A sonar head is screwed down on a flat plastic tray in a small boat. It stands on four small bosses, and its bezel would otherwise drum and chafe on the tray. Fill the gap under the bezel.

Datum: the middle of the head.

- Gap between bezel and tray: 2 mm.
- Bezel: 280 x 170 mm, corners rounded to 14 mm. The filler should not show.
- Bosses: 10 mm across, at x = ±120, y = ±73. They must still bear on the tray.
- Tray window: 236 x 124 mm, to be left open for the head's back and its plugs.
- Load: the head weighs 1.25 kg and the boat bumps over rough ground; the screws carry this.
- Damp air, motor vibration.
- 10 a year.

The bosses set the head's height, so the filler only has to be soft and a little thicker than the gap. I use 3 mm foam. The screws squeeze it to 2 mm, a third of its thickness, which keeps it in touch with bezel and tray without lifting the head off its bosses.

It is one frame, 276 x 166 mm, so its edge stays 2 mm inside the bezel all round and out of sight. The opening matches the tray's window, which leaves bands 20 to 21 mm wide. One piece is easier to lay in place than four strips, and leaves no gaps at the corners.

Four 11 mm holes clear the bosses by 0.5 mm all round. The bosses are on the head, so they can't locate a frame that lies on the tray while the head is lowered. Lay the head face down on a cloth instead, set the frame over its bosses, then the tray, and put the screws in. It is cut flat from sheet and needs no glue, since the head clamps it.

The model, in build123d:

```python
"""Sonar pad. Foam frame under the head's bezel"""

from build123d import *

SONAR = (280, 170, 55)
SONAR_SCREWS = [(x, y) for x in (-120, 120) for y in (-73, 73)]
SONAR_WINDOW = (236, 124)
SONAR_PAD_T = 3
CUT = Mode.SUBTRACT

with BuildPart() as pad:
    with BuildSketch():
        RectangleRounded(SONAR[0] - 4, SONAR[1] - 4, 12)
        RectangleRounded(*SONAR_WINDOW, 6, mode=CUT)
        with Locations(*SONAR_SCREWS):
            Circle(5.5, mode=CUT)
    extrude(amount=SONAR_PAD_T)

result = pad.part
```
